Design the length that joins the left side frame of a small manned multicopter to its front rotor arm. Datum: floor under the cross beam; x left, y aft, z up, in mm.

- The side frame lies between x 125 and 155.
- Below, it meets a pillar 30 wide and 60 deep that rises aft at 43.7°; their common outer corner is at y −554, z 982.
- Above, it meets a level arm, 60 square, from z 1095 to 1155, running 25° off the centreline. The arm's inboard face crosses x 155 at y −263 and x 125 at y −199.
- The outer edge should reach the arm's top at y −200.
- The arm's rotor lifts with up to 720 N; assume that all of it comes into this piece.
- The rotor stands at x 787, y −1547. A strut from the side frame holds the arm down at x 486, y −901, and the arm's root is welded to a cross beam at y −30.
- Welded by hand, outdoors, 20 a year.

Rising from the brow corner to the arm's top gives a slope of 26°. The rotor stands 646 mm ahead of the strut, and this joint lies about 670 mm behind it. So the arm tips about the strut and presses down here with 720 × 646 / 670 = 694 N, even if the cross beam takes nothing; I reckon with the full 720 N. The arm lies at most 354 mm aft of that corner, so the moment is 720 × 0.354 = 255 N m. In 30 × 60 × 2 tube of 6061 that is 48 MPa, under the 115 MPa or so of welded metal. Without the strut, this piece alone would have the rotor's whole lever of 993 mm from the corner: 715 N m and 134 MPa, which is too much. The arm must not be loaded until the strut is welded in. The depth matches the pillar below, so each takes half the turn, an 8.8° mitre.

The upper end is the difficult one, because the arm crosses the frame at 25°. A single saw cut would touch only its underside. I saw the tube long and mill a notch with two faces: one lies under the arm, the other against its inboard side. The weld then runs along both, and the load is carried partly in shear along the arm's side. The notch is handed, so left and right are separate pieces.

The model, in CadQuery:

```python
"""Brow pillar left. Its upper end is notched round the front inner arm.
It is drawn in its own axes, not from the floor: the origin is on the tube's axis at the lower mitre, x runs up the tube, y to the left, and z square to both, downward."""

import math
import cadquery as cq

X, Z = cq.Vector(1, 0, 0), cq.Vector(0, 0, 1)
ARM = 60
FRAME_WIDTH, FRAME_DEPTH, WALL = 30, 60, 2
ARM_Z = 1125
FRONT_TIP, FRONT_SPLAY, FRONT_OUTER = (820, -1618), 25, 665
FRAME_IN = 125
FRAME_X = FRAME_IN + FRAME_WIDTH / 2
NOSE_TOP, BROW, APEX = (-958, 596), (-554, 982), (-200, 1155)
PILLAR_END_Y = -130


def sin(angle):
    return math.sin(math.radians(angle))


def cos(angle):
    return math.cos(math.radians(angle))


def tan(angle):
    return math.tan(math.radians(angle))


def slope(a, b):
    """The angle of the line a to b (y, z) above the horizontal."""
    return math.degrees(math.atan2(b[1] - a[1], b[0] - a[0]))


# The pillar's corners (y, z) are on its upper edge; the lower mitre halves the bend at the brow.
rise = slope(BROW, APEX)
mitre = (slope(NOSE_TOP, BROW) - rise) / 2
setback = FRAME_DEPTH / 2 * tan(mitre)
axis = cq.Vector(0, cos(rise), sin(rise))
down = axis.cross(X)
start = cq.Vector(FRAME_X, *BROW) + down * (FRAME_DEPTH / 2) + axis * setback
pillar_plane = cq.Plane(origin=start, xDir=axis, normal=down)
length = (PILLAR_END_Y - start.y) / axis.y

# The front inner arm runs from its hinge to the front face of the cross beam.
FRONT_WAY = cq.Vector(sin(FRONT_SPLAY), -cos(FRONT_SPLAY), 0)
FRONT_HINGE = cq.Vector(*FRONT_TIP, ARM_Z) - FRONT_WAY * FRONT_OUTER
arm_length = (-ARM / 2 - FRONT_HINGE.y) / cos(FRONT_SPLAY)

# Room for the arm, open above it and on its inner side
notch = (
    cq.Workplane(cq.Plane(origin=FRONT_HINGE, xDir=FRONT_WAY * -1, normal=Z))
    .workplane(offset=-ARM / 2)
    .center(0, ARM / 2 - 2 * ARM)
    .box(arm_length, 2 * ARM, 2 * ARM, centered=False)
    .val()
    .moved(pillar_plane.location.inverse)
)

bore = (
    cq.Workplane("YZ", origin=(-FRAME_DEPTH, 0, 0))
    .rect(FRAME_WIDTH - 2 * WALL, FRAME_DEPTH - 2 * WALL)
    .extrude(length + 2 * FRAME_DEPTH)
)

result = (
    cq.Workplane("XZ")
    .polyline([
        (-setback, -FRAME_DEPTH / 2),
        (length, -FRAME_DEPTH / 2),
        (length, FRAME_DEPTH / 2),
        (setback, FRAME_DEPTH / 2),
    ])
    .close()
    .extrude(FRAME_WIDTH / 2, both=True)
    .cut(bore)
    .cut(notch)
)
```
